- The moving top stage of a telescopic fork, under its load deck. Datum: mid-length, and a level 8 mm under the deck.
- Rollers on both sides, 40 mm across and 20 mm wide, 29 mm below datum; their inner ends are 76 mm apart. Guide pads 25 mm high run at the same level, 74.2 mm apart.
- At 740 mm of stroke it rests on rollers 350 mm apart. Payload: 3.8 kN on each outer roller, 1.4 kN upward reaction on each inner; bending 1.2 kN m.
- Deck: six M8 screws at 0 and ±490 mm, 18 mm each side of centre.
- Two chain anchors hang below at ±300 mm, 7 mm off centre on opposite sides, each on two M6 screws 24 mm apart.
- Two 10 mm stop pins of the stage below enter from above at ±465 mm, 7 mm off centre.
- That stage's web is 62 mm below datum.
- 24 a year, indoors.

Steel rollers run directly on this slide, so its surface must be hard. Plate of 450 HB is milled as delivered and needs no heat treatment that would bend a long part.

The section is an upside-down channel, 110 mm wide and 68 mm high, 1150 mm long. Its 16 mm web carries the deck and anchors; the 56 mm channel leaves room for anchors and chains. The legs end 2 mm above the stage below.

Each side has a groove 40.2 mm high, which gives the rollers 0.2 mm of play, and 18 mm deep, which leaves the pads 0.1 mm a side. Nine millimetres of leg remain behind it. The section modulus is about 37,000 mm³, so 1.2 kN m gives 32 MPa.

At both ends the flanks flare by 2 mm and the floor falls 3 mm over 20 mm, so rollers and pads run in gently. Two 11 mm holes let the stop pins through. The M6 heads are sunk below the deck.

CAD program (FreeCAD, mm):

```python
"""Top slide."""

import FreeCAD as App
import Part
from FreeCAD import Vector

DOWN = Vector(0, 0, -1)
SIDES = (1, -1)
CLEAR = {3: 3.2, 5: 5.5, 6: 6.6, 8: 9, 10: 11, 12: 13.5, 16: 17.5, 20: 22, 22: 22.5, 24: 26}
ROLLER_PLAY = 0.2
FORK_L = 1150
STROKE = 740
SLIDE_W = 110
SLIDE_H = 120
CHANNEL_W = 56
SLIDE_WEB = 16
SLIDE_SINK_D, SLIDE_SINK = 11, 6.5
FORK_ROLLER_D = 40
RACE_W, RACE_DEPTH, RACE_OFFSET, RACE_FLARE, RACE_RAMP = FORK_ROLLER_D + ROLLER_PLAY, 18, 29, (20, 2), 3
ANCHOR_X = 300
ANCHOR_L = 40
ANCHOR_SCREW = 12
INNER_LANE = 7
STOP_D = 10
STOP_X = STROKE - ANCHOR_X + ANCHOR_L / 2 + STOP_D / 2
DECK_SCREWS = [(x, s * 18) for x in (-490, 0, 490) for s in SIDES]


def both(size, middle=0):
    return middle - size / 2, middle + size / 2


def mirrored(points):
    """A whole outline from its right half."""
    return [*points, *((-x, y) for x, y in reversed(points) if x)]


def block(xs, ys, zs):
    size = [v[1] - v[0] for v in (xs, ys, zs)]
    return Part.makeBox(*size, Vector(xs[0], ys[0], zs[0]))


def bore(d, depth, mouths, way):
    return [Part.makeCylinder(d / 2, depth, Vector(*mouth), way) for mouth in mouths]


def through(d, points):
    return bore(d, 2 * SLIDE_H, [(x, y, SLIDE_H) for x, y in points], DOWN)


def outline(points):
    return Part.Face(Part.makePolygon([*points, points[0]]))


def race(z, side):
    end, (run, rise), face = FORK_L / 2, RACE_FLARE, SLIDE_W / 2
    flanks = [(end - run, z - RACE_W / 2), (end, z - RACE_W / 2 - rise), (end, z + RACE_W / 2 + rise), (end - run, z + RACE_W / 2)]
    floor = [(end - run, face - RACE_DEPTH), (end, face - RACE_DEPTH - RACE_RAMP), (end, face)]
    groove = outline([Vector(x, -SLIDE_W, h) for x, h in mirrored(flanks)]).extrude(Vector(0, 2 * SLIDE_W, 0))
    depth = outline([Vector(x, side * y, -SLIDE_H) for x, y in mirrored(floor)]).extrude(Vector(0, 0, 2 * SLIDE_H))
    return groove.common(depth)


def anchor_screws():
    return [(-s * ANCHOR_X + t * ANCHOR_SCREW, s * INNER_LANE) for s in SIDES for t in SIDES]


p = block(both(FORK_L), both(SLIDE_W), (-SLIDE_H / 2, SLIDE_WEB / 2))
p = p.cut(block(both(FORK_L), both(CHANNEL_W), (-SLIDE_H / 2, -SLIDE_WEB / 2)))
for side in SIDES:
    p = p.cut(race(-RACE_OFFSET, side))
holes = through(STOP_D + 1, [(s * STOP_X, s * INNER_LANE) for s in SIDES])  # the stop pins go in through these
holes += through(8, DECK_SCREWS)
holes += through(CLEAR[6], anchor_screws())
holes += bore(SLIDE_SINK_D, SLIDE_SINK, [(x, y, SLIDE_WEB / 2) for x, y in anchor_screws()], DOWN)
for hole in holes:
    p = p.cut(hole)

result = p.removeSplitter()
Part.show(result)
```
